A drone's two front legs bolt to a metal block in the belly, and this bulkhead, one of a pair 40 mm apart, passes the block's load into the battery tray above and the belly skin below. Taking the tray's underside on the centreline as datum, the block has M5 threads 18 mm to each side and 38 mm down, a 16 mm carbon tube runs through 37 mm down, and the 4 mm tray has 24 mm slots centred 56 mm to each side, and the soft lithium battery packs lie on it, over those slots. The belly's inside is 55 mm down at the centre and about 240 mm wide at tray level, and the slot for the legs opens the belly to 74 mm on each side; a 3 g landing lifts the feet with 745 N, 110 mm ahead of the rear bulkhead, which puts up to 1,900 N on this front one, and 60 of it are needed a year.

The load enters at two screws close together, where wood would crush. I cut the bulkhead from 3 mm 6061 sheet by laser, and anodise it for bonding. At two M5 screws the bearing stress is 1,900 / (2 x 5 x 3) = 63 MPa.

The plate fills the whole space between belly and tray. Outboard of the leg slot its curved edge bonds to the skin, so the landing load spreads along the belly and does not arrive at one spot. Two 24 mm tabs rise 3 mm into the tray's slots and locate the plate before the epoxy sets. The battery packs lie right over them; 4 mm plywood can run 0.5 mm thin, and on tabs of the full 4 mm a metal edge would then stand that far proud and could cut into a lithium pack. At 3 mm they end 0.5 mm below the top of even such a thin tray, and I have them deburred before the plate is anodised.

The 16.2 mm hole in the middle is bonded round the carbon tube. The screw holes are 5.5 mm, which leaves enough play to line up with the block. Two slots of 44 x 22 mm lie under the tabs, with 11 mm of metal left above them.

The part in build123d (millimetres):

```python
"""Front gear frame. The leg block is screwed between the front (0) and the rear (1) one.

Drawn flat: x is across the drone, y is the height above the ground, and the tray's underside lies at y = 312.
"""

import math
from bisect import bisect
from build123d import *

LEFT, RIGHT = SIDES = 1, -1
BOND = 0.09  # epoxy line; twice this against the free face of a formed sheet
THICK_PLY = 4
M5_CLEAR = 5.5
SHELL = 1.2
ROOM = SHELL + 2 * BOND  # what is bonded inside stands this far in from the outside
HULL = [  # y, half width, keel, crown, height of the widest line, fullness above and below it
    (-548, 33, 308, 374, 341, 0.55, 0.55),
    (-500, 59, 290, 402, 346, 0.56, 0.58),
    (-420, 91, 271, 436, 355, 0.58, 0.66),
    (-300, 119, 259, 472, 372, 0.60, 0.76),
    (-150, 132, 255, 500, 395, 0.62, 0.84),
    (0, 135, 256, 514, 412, 0.64, 0.88),
    (200, 135, 258, 513, 414, 0.66, 0.88),
    (420, 130, 264, 491, 402, 0.66, 0.86),
    (650, 114, 270, 463, 380, 0.64, 0.78),
    (850, 95, 276, 438, 362, 0.62, 0.70),
    (1000, 80, 281, 418, 351, 0.60, 0.64),
    (1150, 63, 287, 398, 343, 0.58, 0.58),
    (1288, 44, 292, 380, 336, 0.55, 0.55),
]
HULL_DRAFT = 0.035  # slope at which the halves meet on the centre seam
BATTERY_TRAY_Z = 312
TAB, TAB_X = 24, 56
TAB_HIGH = THICK_PLY - 1  # ends below the tray's top, under the battery packs, even where the plywood runs 0.5 thin; deburred
WAY_D = 22
LEG_Y = -177
LEG_WIDE = 40
LEG_BLOCK_SCREW = (18, 274)
GEAR_T = 3
KEEL_TUBE = (16, 12)
KEEL_TUBE_Z = 275


def row_at(rows, at):
    """The row at any place, on smooth curves that pass through the given rows and never overshoot them."""
    rates = [[(v - u) / (b[0] - a[0]) for u, v in zip(a, b)] for a, b in zip(rows, rows[1:])]
    inner = [[2 * p * q / (p + q) if p * q > 0 else 0 for p, q in zip(a, b)] for a, b in zip(rates, rates[1:])]
    slopes = [[(3 * r - s) / 2 for r, s in zip(rates[0], inner[0])], *inner, [(3 * r - s) / 2 for r, s in zip(rates[-1], inner[-1])]]
    k = min(max(bisect([row[0] for row in rows], at) - 1, 0), len(rows) - 2)
    step = rows[k + 1][0] - rows[k][0]
    t = (at - rows[k][0]) / step
    return [(1 + 2 * t) * (1 - t) ** 2 * a + t * (1 - t) ** 2 * step * p + t * t * (3 - 2 * t) * b + t * t * (t - 1) * step * q
            for a, b, p, q in zip(rows[k], rows[k + 1], slopes[k], slopes[k + 1])]


def about(middle, size):
    return middle - size / 2, middle + size / 2


def patch(x=(-3000, 3000), y=(-3000, 3000)):
    """A rectangle in a sketch: all that lies between the given limits."""
    return Face.make_rect(x[1] - x[0], y[1] - y[0], Plane((sum(x) / 2, sum(y) / 2, 0)))


def hull_quarters(y, inset=0.0):
    """Control points (x, z) of the left half of the fuselage's section: crown to widest line, keel to widest line."""
    row, ahead = row_at(HULL, y), row_at(HULL, y + 1)
    _, half, keel, crown, mid, *fullness = row
    inward = [inset * math.hypot(1, b - a) for a, b in zip(row, ahead)]
    half -= inward[1]
    quarters = []
    for z, full in zip((crown - inward[3], keel + inward[2]), fullness):
        full += inset * (full - 0.55) * 2 / (half + abs(z - mid))  # keeps the wall even in the corners
        quarters.append([(0, z), (full * half, z - math.copysign(full * half * HULL_DRAFT, z - mid)), (half, mid + full * (z - mid)), (half, mid)])
    return quarters


def quartered(quarters):
    with BuildSketch() as outline:
        with BuildLine():
            for side in SIDES:
                for points in quarters:
                    Bezier(*[(side * x, z) for x, z in points])
        make_face()
    return outline.sketch.face()


def hull_outline(y, inset=0.0):
    return quartered(hull_quarters(y, inset))


GEAR_FRAMES_Y = about(LEG_Y, LEG_WIDE + GEAR_T)


def tabs(y, long, x=TAB_X):
    """Two tabs from y onward."""
    return [patch(about(side * x, TAB), sorted((y, y + long))) for side in SIDES]


def belly_web(y, thick, tab_x):
    """Between the belly and the battery tray, round the keel tube."""
    with BuildSketch() as web:
        add(hull_outline(y - thick / 2, ROOM))
        add(patch(y=(0, BATTERY_TRAY_Z)), mode=Mode.INTERSECT)
        add(tabs(BATTERY_TRAY_Z, TAB_HIGH, tab_x))
        with Locations((0, KEEL_TUBE_Z)):
            Circle(KEEL_TUBE[0] / 2 + BOND, mode=Mode.SUBTRACT)
    return web.sketch


k = 0

with BuildPart() as frame:
    with BuildSketch():
        add(belly_web(GEAR_FRAMES_Y[k], GEAR_T, TAB_X))
        with Locations([(side * LEG_BLOCK_SCREW[0], LEG_BLOCK_SCREW[1]) for side in SIDES]):
            Circle(M5_CLEAR / 2, mode=Mode.SUBTRACT)
        with Locations([(side * TAB_X, BATTERY_TRAY_Z - WAY_D) for side in SIDES]):
            SlotOverall(2 * WAY_D, WAY_D, mode=Mode.SUBTRACT)
    extrude(amount=GEAR_T / 2, both=True)

result = frame.part
```
